Inside a robot's wrist this hub joins a gear wheel to a mitre gear and runs in two bearings, all on one axis. Distances count from the point where the mitre gears' axes cross. The mitre gear's stem is a hexagon, 20 mm across flats, from 42 to 69.5 mm, with an M8 thread in its end. A 25 × 35 mm shim, nominally 0.5 mm thick, lies round the stem against the gear's back at 42 mm and sets the mesh. A 50 × 80 × 13 crossed roller bearing lies from 44 to 57 mm, with a 0.5 mm shim outside it. The wheel, bore 58 mm, lies from 64 to 74 mm and has eight M6 threads on a 73 mm circle. A 35 × 62 × 18 taper roller bearing starts at 94 mm. The housing's wall stands at 92 mm, with a 62 mm opening. Torque is 150 N m, 300 at peak, in both directions without play. It runs in oil; 1,500 a year.

Everything sits on one axis and the steps fall toward both ends, so the hub is turned from 42CrMo4 bar.

An 88 mm flange from 74 to 82 mm backs the wheel. Eight M6 clamp it with about 120 kN, and friction at a 36.5 mm radius carries some 660 N m, twice the peak. Their heads end at 88 mm, 4 mm short of the housing's wall. Past the flange the hub drops to 44 mm to go through the opening, then to the 35 mm bearing journal.

The mitre gear's hexagon is pressed into a broached one 27.5 mm long. At 300 N m the pressure at its corners is about 180 MPa, well within this steel. A 25 mm bore from the outer end lets an M8 with a 24 mm washer draw the stem in. It still leaves 5 mm of wall under the taper bearing. A shoulder at 57.5 mm meets the bearing's shim, and the hub's inner end, at 42.5 mm, meets the gear's.

CAD program (OpenSCAD, mm):

```openscad
// Cross hub.

$fn = 96;

CLEARANCE = 6.6;  // M6
LEAD_IN = 0.5;    // chamfer
PLAY = 0.02;      // what a spigot differs from its bore, in radius
TIGHT = 0.008;    // what a bearing's journal differs from its bore, in radius
SHIM = 0.5;       // nominal; chosen at assembly, to set a preload or a mesh
eps = 0.01;

MITRE_BACK = 42;
MITRE_END = 69.5;
MITRE_HEX = 20;   // across flats
WHEEL_BACK = 74;
WHEEL_SEAT = 82;
TILT_BEARING_Y = 94;
HUB_END = [
    [44, WHEEL_BACK], [44, WHEEL_SEAT],
    [22, WHEEL_SEAT], [22, TILT_BEARING_Y],
    [17.5 + TIGHT, TILT_BEARING_Y], [17.5 + TIGHT, 111.5],
    [12.5, 111.5]
];
HEX_FROM = MITRE_BACK + SHIM;
HEX_TO = MITRE_END + 0.5;
CROSS_HUB = [
    [9.9, HEX_FROM], [25 + TIGHT, HEX_FROM],
    [25 + TIGHT, 57 + SHIM], [29 - PLAY, 57 + SHIM],
    [29 - PLAY, WHEEL_BACK],
    each HUB_END,
    [12.5, HEX_TO], [9.9, HEX_TO]
];
SCREWS = 8;
SCREW_RADIUS = 36.5;

function unit(v) = v / norm(v);

// An anticlockwise profile with a lead-in chamfer on each square outside corner.
function broken(corners, size = LEAD_IN) =
    let (n = len(corners))
    [
        for (k = [0 : n - 1])
            let (
                p = corners[k],
                back = unit(corners[(k + n - 1) % n] - p),
                on = unit(corners[(k + 1) % n] - p)
            )
            each (cross(on, back) > 0.99 ? [p + back * size, p + on * size] : [p])
    ];

module hexagon(across_flats) {
    circle(r = across_flats / sqrt(3), $fn = 6);
}

module screw_holes() {
    for (k = [0 : SCREWS - 1])
        rotate([0, 0, 360 * k / SCREWS])
            translate([SCREW_RADIUS, 0, WHEEL_BACK - eps])
                cylinder(d = CLEARANCE, h = WHEEL_SEAT - WHEEL_BACK + 2 * eps);
}

difference() {
    rotate_extrude()
        polygon(broken(CROSS_HUB));
    translate([0, 0, HEX_FROM - 1])
        linear_extrude(HEX_TO - HEX_FROM + 2)
            hexagon(MITRE_HEX);
    screw_holes();
}
```
